A pneumatic cylinder's rod ends in a fork that works a clamp lever. The datum is the centre of the lever pin; x runs toward the cylinder.

- Lever: 16 mm thick, end radius 15 mm, in a 16.5 mm slot (+0.3/0).
- Pin: 12 mm, hole H8; its washers need flat faces 40 mm apart.
- Rod: shoulder at x = 35, 20 mm across behind it. Ahead of it comes an M16 x 1.5 end that reaches x = 18. A 3 mm lock pin crosses at x = 26, parallel to the lever pin.
- Keep x beyond 45 free for a spanner on the rod, whose 17 mm flats run from x = 43 to x = 55.
- Striker: two M6 holes 17 mm apart along the lever pin's direction, at x = 30, in a face parallel to that pin and 20 mm off the axis.
- Load: 3,120 N along x with 1,126 N across it.
- 4,000 a year, in welding spatter.

The shape is two cheeks, a block and a pad, which is a lot of milling from bar. At 4,000 a year a sand casting in ductile iron gives it near to size, and the iron is tough enough for a clamp. The mould parts on the axis with 1.2° of draft, and 1.5 mm of stock is left where it is machined.

The slot is milled to 16.6 mm between faces 40 mm apart, so each cheek is 11.7 mm. The pin's pull is √(3,120² + 1,126²) = 3,320 N, or 12 MPa in the two holes.

The side force bends the joint with the rod. A 20 mm socket therefore takes the rod 10 mm deep, up to x = 45, and leaves the thread mainly with pull. The thread runs through into the crotch, where the rod's tip stays 3 mm clear of the lever.

The striker's holes sit in a raised pad, tapped 11 mm deep. The lock pin's hole is drilled last, with rod and fork tight.

The part in FreeCAD (millimetres):

```python
"""Fork."""

import FreeCAD as App
import Part
from FreeCAD import Vector
from math import radians, sin, tan

ROD_D = 20
EDGE = 0.5  # lead-in chamfer
DRAFT = 1.5  # of the cast hub's end face
PIVOT_X = 27
CLEVIS_GAP, CLEVIS_W, PIN_D = 16.5, 40, 12  # clevis type A: 16.5 +0.3/0, holes 12 H8
ROD_THREAD = 16
ROD_SHOULDER = -35  # like PIVOT_X and FORK_X, an x from the cylinder's nose; FORK_X is the lever pin's
FORK_X = PIVOT_X - 97
FORK_L = 45
FORK_R = 15
ARM_Y, ARM_OUT, ARM_IN, CROTCH_X, CROTCH_R, BLOCK_END = 14, 19.5, 10.5, 20, 3, 40
PAD_X, PAD_Y, PAD_W, PAD_L, PAD_HOLES, PAD_DEPTH = 30, 20, 13, 29.5, 17, 11  # two M6 holes for a striker
HUB_D, HUB_EDGE, EYE_ROUND = 28.5, 1, 4
FORK_STOCK, FORK_EDGE, FORK_DRAFT, PAD_BLEND = 1.5, 1, 1.2, 2
SPRING_PIN_X = 26
SPRING_PIN_D = 3
PIN_L = 57
SLOPE = tan(radians(DRAFT))
FORK_SLOPE = tan(radians(FORK_DRAFT))


def polygon(points):
    """A flat face through these corners."""
    return Part.Face(Part.makePolygon(points + points[:1]))


def rounded(corners):
    """A closed wire through these (corner, radius) pairs."""
    bends = []
    for i, (p, r) in enumerate(corners):
        before = (corners[i - 1][0] - p).normalize()
        after = (corners[(i + 1) % len(corners)][0] - p).normalize()
        half = before.getAngle(after) / 2
        middle = p + (before + after).normalize() * (r / sin(half) - r)
        bends.append((p + before * (r / tan(half)), middle, p + after * (r / tan(half))))
    edges = []
    for i, (start, middle, end) in enumerate(bends):
        edges.append(Part.LineSegment(bends[i - 1][2], start).toShape())
        if corners[i][1] > 0:
            edges.append(Part.Arc(start, middle, end).toShape())
    return Part.Wire(edges)


def about_z(profile):
    """A round piece along Z, from (diameter, z) corners of its half section."""
    return polygon([Vector(d / 2, 0, z) for d, z in profile]).revolve(Vector(0, 0, 0), Vector(0, 0, 1), 360)


def about_x(profile):
    """The same along X."""
    return polygon([Vector(x, d / 2, 0) for d, x in profile]).revolve(Vector(0, 0, 0), Vector(1, 0, 0), 360)


def facing(shape, at, way):
    """The shape moved to a place, with its Z pointing this way."""
    return shape.transformed(App.Placement(at, App.Rotation(Vector(0, 0, 1), way)).toMatrix())


def stepped_hole(*steps, point=True):
    """A hole down from z = 0, in steps of (diameter, depth); the last ends in a 118 degree point."""
    profile, depth = [(0, 5)], -5
    for d, to in steps:
        profile += [(d, -depth), (d, -to)]
        depth = to
    profile.append((0, -depth - point * steps[-1][0] / 2 / tan(radians(59))))
    return about_z(profile)


def mouth(d, edge=EDGE):
    """The chamfer of a hole that runs down from z = 0."""
    return about_z([(0, 0), (d + 2 * edge, 0), (0, -d / 2 - edge)])


def tapped_hole(d, pitch, depth):
    """A blind thread with a chamfer, drilled 1.5 pitches deeper."""
    return stepped_hole((d, depth), (round(d - pitch, 2), depth + 1.5 * pitch + 0.2)).fuse(mouth(d))


def wedge(x, size=130):
    """All that lies beyond a face across X which is drafted both ways from y = 0."""
    lean, z = x - SLOPE * size / 2, -size / 2
    return polygon([Vector(x, 0, z), Vector(lean, size / 2, z), Vector(x + size, size / 2, z),
                    Vector(x + size, -size / 2, z), Vector(lean, -size / 2, z)]).extrude(Vector(0, 0, size))


def drafted(x, low, high, reach=PAD_Y + 5):
    """A slab between the two ends x, from z = low to high, that thins away from y = 0."""
    fall = reach * FORK_SLOPE
    corners_yz = [(0, low), (reach, low + fall), (reach, high - fall), (0, high), (-reach, high - fall), (-reach, low + fall)]
    return polygon([Vector(x[0], y, z) for y, z in corners_yz]).extrude(Vector(x[1] - x[0], 0, 0))


def arms_outline(y):
    """The outline of the two arms and the block between them, at this y."""
    i = abs(y) * FORK_SLOPE
    end, crotch, back = i, CROTCH_X + i, BLOCK_END - i
    inside, outside = ARM_IN + i, ARM_OUT - i
    crotch_r, back_r = CROTCH_R + i, BLOCK_END - PAD_X - i
    return rounded([(Vector(x, y, z), r) for x, z, r in [
        (end, inside, 0), (crotch, inside, crotch_r), (crotch, -inside, crotch_r), (end, -inside, 0),
        (end, -outside, 0), (back, -outside, back_r), (back, outside, back_r), (end, outside, 0)]])


def pad_outline(y):
    """The outline of the tapped pad, at this y."""
    r, h = PAD_W / 2 - (y - ARM_Y) * FORK_SLOPE, (PAD_L - PAD_W) / 2
    a, b = Vector(PAD_X - r, y, -h), Vector(PAD_X - r, y, h)
    c, d = Vector(PAD_X + r, y, h), Vector(PAD_X + r, y, -h)
    return Part.Wire([
        Part.LineSegment(a, b).toShape(),
        Part.Arc(b, Vector(PAD_X, y, h + r), c).toShape(),
        Part.LineSegment(c, d).toShape(),
        Part.Arc(d, Vector(PAD_X, y, -h - r), a).toShape(),
    ])


def fork_casting():
    """The fork with stock on the faces that are machined; its mould parts at y = 0."""
    out, inner, fall = CLEVIS_W / 2 + FORK_STOCK, CLEVIS_GAP / 2 - FORK_STOCK, FORK_SLOPE * PAD_L / 2
    eyes = Part.makeCylinder(FORK_R, 2 * out, Vector(0, 0, -out))
    eyes = eyes.makeFillet(EYE_ROUND, [e for e in eyes.Edges if isinstance(e.Curve, Part.Circle)])
    side_pad = rounded([(Vector(PAD_X + way * (PAD_W / 2 - fall * abs(k)), way * k * PAD_L / 2, -out), abs(k) * (PAD_W / 2 - 0.5))
                        for way in (1, -1) for k in (-1, 0, 1)])
    eyes = eyes.fuse(Part.Face(side_pad).extrude(Vector(0, 0, 2 * out)))
    eyes = eyes.common(drafted((-FORK_L, FORK_L), -out, out))
    gap = polygon([Vector(-FORK_R - 1, way * k * PAD_Y, way * (inner + fall * abs(k) * 1.4)) for way in (1, -1) for k in (1, 0, -1)])
    eyes = eyes.cut(gap.extrude(Vector(2 * FORK_R + 2, 0, 0)))

    # the two arms and the block between them
    halves = [Part.makeLoft([arms_outline(0), arms_outline(y)], True, True) for y in (ARM_Y, -ARM_Y)]
    fork = halves[0].fuse(halves[1]).removeSplitter()
    rim = [e for e in fork.Edges if abs(abs(e.CenterOfMass.y) - ARM_Y) < 0.01 and e.CenterOfMass.x > 1]
    fork = fork.makeFillet(FORK_EDGE, rim)

    # tapped pad, with a blend at its foot
    pad = Part.makeLoft([pad_outline(ARM_Y), pad_outline(PAD_Y + FORK_STOCK)], True, True)
    fork = fork.fuse(pad).removeSplitter()
    foot = [e for e in fork.Edges
            if all(abs(v.Y - ARM_Y) < 0.01 and abs(abs(v.X - PAD_X) - PAD_W / 2) < 0.01 for v in e.Vertexes)]
    fork = fork.makeFillet(PAD_BLEND, foot)

    # hub
    end = FORK_L + 2 * FORK_STOCK
    hub = about_x([(0, PAD_X), (HUB_D, PAD_X), (HUB_D, FORK_L - HUB_EDGE), (HUB_D - 2 * (end - FORK_L + HUB_EDGE), end), (0, end)])
    fork = fork.fuse(hub).removeSplitter()
    fork = fork.cut(wedge(FORK_L + FORK_STOCK))
    return fork.fuse(eyes).removeSplitter()


FORK_SOCKET = FORK_X + FORK_L - ROD_SHOULDER  # 20 H8: the rod's full diameter fits in it, and takes the bending off the thread

fork = fork_casting()
fork = fork.common(Part.makeBox(3 * FORK_L, 3 * PAD_Y, CLEVIS_W, Vector(-2 * FORK_L, -2 * PAD_Y, -CLEVIS_W / 2)))
fork = fork.cut(Part.makeBox(2 * FORK_R + 2, 3 * FORK_R, CLEVIS_GAP + 0.1,
                             Vector(-FORK_R - 1, -1.5 * FORK_R, -(CLEVIS_GAP + 0.1) / 2)))
fork = fork.cut(Part.makeCylinder(PIN_D / 2, PIN_L, Vector(0, 0, -PIN_L / 2)))
for way in (1, -1):
    fork = fork.cut(facing(mouth(PIN_D), Vector(0, 0, way * CLEVIS_W / 2), Vector(0, 0, way)))

# the seam of the socket stays clear of the parting line at y = 0
socket = stepped_hole((ROD_D, FORK_SOCKET - 0.5), (ROD_D - 0.25, FORK_SOCKET), (ROD_THREAD, FORK_L - CROTCH_X + 3), point=False)
for tool in (socket, mouth(ROD_D)):
    tool = tool.rotated(Vector(0, 0, 0), Vector(0, 0, 1), 45)
    fork = fork.cut(facing(tool, Vector(FORK_L, 0, 0), Vector(1, 0, 0)))

fork = fork.cut(Part.makeCylinder(SPRING_PIN_D / 2, PIN_L, Vector(SPRING_PIN_X, 0, -PIN_L / 2)))
for z in (PAD_HOLES / 2, -PAD_HOLES / 2):
    fork = fork.cut(facing(tapped_hole(6, 1, PAD_DEPTH), Vector(PAD_X, PAD_Y, z), Vector(0, 1, 0)))

result = fork.removeSplitter()
Part.show(result)
```
